When a pool robot is lifted out, its hull must empty through the floor, yet while its pump runs no water may enter there. Each valve closes a group of four slots from below. The slots are 9 mm wide, 34 mm long from front to rear, and 12 mm apart between centres. Two round collars for screws stand down from the floor, 5 mm across and 1.2 mm high, 36 mm apart and 26 mm ahead of the slots' middle. The pump sucks with up to 6 kPa. The pool's floor passes 12 mm below, and the water is chlorinated or salt. A robot has two such valves, which makes 40,000 a year.

One piece of rubber can be both hinge and valve. I cut it from 1.5 mm silicone sheet on a steel-rule die; silicone stays soft in pool water, and a flat piece needs no mould.

At 58 × 54 mm it overlaps the slots by 6.5 mm at the sides and 5 mm at the free rear edge. It hangs from its front edge, so it trails when the robot drives forward. Suction of 6 kPa over a 9 mm slot bends the sheet with only about 0.16 MPa. Out of the water, 100 mm of water in the hull pushes with about 1.2 N on the 1,190 mm² of slots and opens it.

Two 5.2 mm holes fit over the collars. The sheet is 0.3 mm thicker than they are high, so the screws seat on the collars and pinch it by just that much. The corners have a 4 mm radius.

The model, in build123d:

```python
"""Drain flap, from the middle of its underside. Y runs to the rear, and the slots' middle lies at y = 5."""

from build123d import *

CUT = Mode.SUBTRACT
BOTH = (1, -1)


def pairs(*points):
    """Places on the left, with their mirror images."""
    return [(s * x, y) for x, y in points for s in BOTH]


DRAIN_SIZE = (58, 54)
DRAIN_HOLES = pairs((18, -21))
FLAP_T = 1.5
FLAP_CORNER = 4
FLAP_HOLE = 5.2

with BuildPart() as flap:
    with BuildSketch():
        RectangleRounded(*DRAIN_SIZE, FLAP_CORNER)
        with Locations(*DRAIN_HOLES):
            Circle(FLAP_HOLE / 2, mode=CUT)
    extrude(amount=FLAP_T)

result = flap.part
```
